A robot's shoulder drive sits between two torso bulkheads. This bracket carries its torque, 3.4 N·m at stall, into both of them.

Measure from the drive's axis at the middle of its case, with x outboard, y back and z up:
- Case's inner face: x = -15, with M2 threads at y = ±10.25, z = -8.3 and -32.75.
- On that face: a pad 13 mm wide, 2.5 mm proud, from z = -11 to -31, and a 6 mm stub on the axis, also 2.5 mm proud.
- Bulkheads: inner faces at y = ±14. M2 screws come through each from outside at x = -23.5, z = -15.5 and -24.5, and need threads in this part.
- The other shoulder's bracket comes from the far side, so stop at x = -30.

The bracket goes on the drive before the drive goes into the torso. Both shoulders use the same part, 2,000 a year. Dry indoor use.

The torque has to get from a face across the drive's axis to two faces beside it. A U of 1.5 mm aluminium 5052-H32 does that: a plate on the case and two flanges folded inboard along the bulkheads. It is laser cut and press-brake folded.

Each flange is 17 mm high, enough for two clinch nuts 9 mm apart, and ends at x = -27. The bulkheads are 28 mm apart, so each side carries 3,400 / 28 = 121 N. The screws are 5.5 mm from the flange's root, which gives 121 x 5.5 / (1.5 x 17² / 6) = 9 MPa there.

A window clears the raised pad. The plate's top edge is at z = -5.5 and is cut away in an arc round the axis, so the stub stays free. Relief cuts beside the bends let the plate keep its 27.4 mm width above and below the flanges.

The part in CadQuery (millimetres):

```python
"""Shoulder web. On the shoulder servo's inner face, between the two bulkheads"""

from math import sqrt
import cadquery as cq

BOTH = (-1, 1)
T = 1.5
R = T
RELIEF = 0.8
M2_CLEAR = 2.2
NUT_HOLE = 3.6
HORN_R = 10
HORN_ROOM = HORN_R + 0.4
MAIN_H = 15
MAIN_ROWS = (8.3, 32.75)
MAIN_HOLE_Y = 10.25
MAIN_HOLES = [(s * MAIN_HOLE_Y, -x) for x in MAIN_ROWS for s in BOTH]
PAD_W = 6.5
PAD_WINDOW = 33.5
BLOCK_FROM = 5.5
FRAME_Y = 14
SHOULDER_Z = 113
SHOULDER_SERVO_X = 33.5
MOUNT_W = 13.7
MOUNT_END = -37
WEB_SCREWS = [(10, 88.5), (10, 97.5)]


def mirrored(points):
    """The whole outline from its half at positive u."""
    return [*points, *[(-u, v) for u, v in reversed(points)]]


low, high, flat = -29, -12, FRAME_Y - T - R
mount = cq.Workplane("YZ", origin=(-MAIN_H - T, 0, 0))

web = (
    mount
    .polyline(mirrored([(MOUNT_W, MOUNT_END), (MOUNT_W, low - 1), (flat - RELIEF, low - 1), (flat - RELIEF, low), (flat, low), (flat, high),
                        (flat - RELIEF, high), (flat - RELIEF, high + 1), (MOUNT_W, high + 1), (MOUNT_W, -BLOCK_FROM)]))
    .close()
    .extrude(T)
    .faces("<Z").edges("|X").fillet(1.5)
    .faces(">Z").edges("|X").fillet(1)
)

# Room for a main servo's horn and raised pad, and its four case screws
horn = mount.circle(HORN_ROOM).extrude(T)
pad = (
    mount
    .center(0, -PAD_WINDOW / 2)
    .rect(2 * (PAD_W + 0.5), PAD_WINDOW)
    .extrude(T)
    .edges("|X").fillet(0.8)
)
case_screws = mount.pushPoints(MAIN_HOLES).circle(M2_CLEAR / 2).extrude(T)
web = web.cut(horn).cut(pad).cut(case_screws)

# A bend and the wall that follows it
hinge_x = -MAIN_H - T - R
outer, inner = (R + T) / sqrt(2), R / sqrt(2)
flange = (
    cq.Workplane("XY", origin=(0, 0, low))
    .moveTo(-MAIN_H, flat)
    .threePointArc((hinge_x + outer, flat + outer), (hinge_x, FRAME_Y))
    .lineTo(-27, FRAME_Y)
    .lineTo(-27, FRAME_Y - T)
    .lineTo(hinge_x, FRAME_Y - T)
    .threePointArc((hinge_x + inner, flat + inner), (-MAIN_H - T, flat))
    .close()
    .extrude(high - low)
    .faces("<X").edges("|Y").fillet(2)
)
web = web.union(flange).union(flange.mirror("XZ"))

nut_holes = (
    cq.Workplane("XZ")
    .pushPoints([(x - SHOULDER_SERVO_X, z - SHOULDER_Z) for x, z in WEB_SCREWS])
    .circle(NUT_HOLE / 2)
    .extrude(FRAME_Y + 1, both=True)
)

result = web.cut(nut_holes)
```
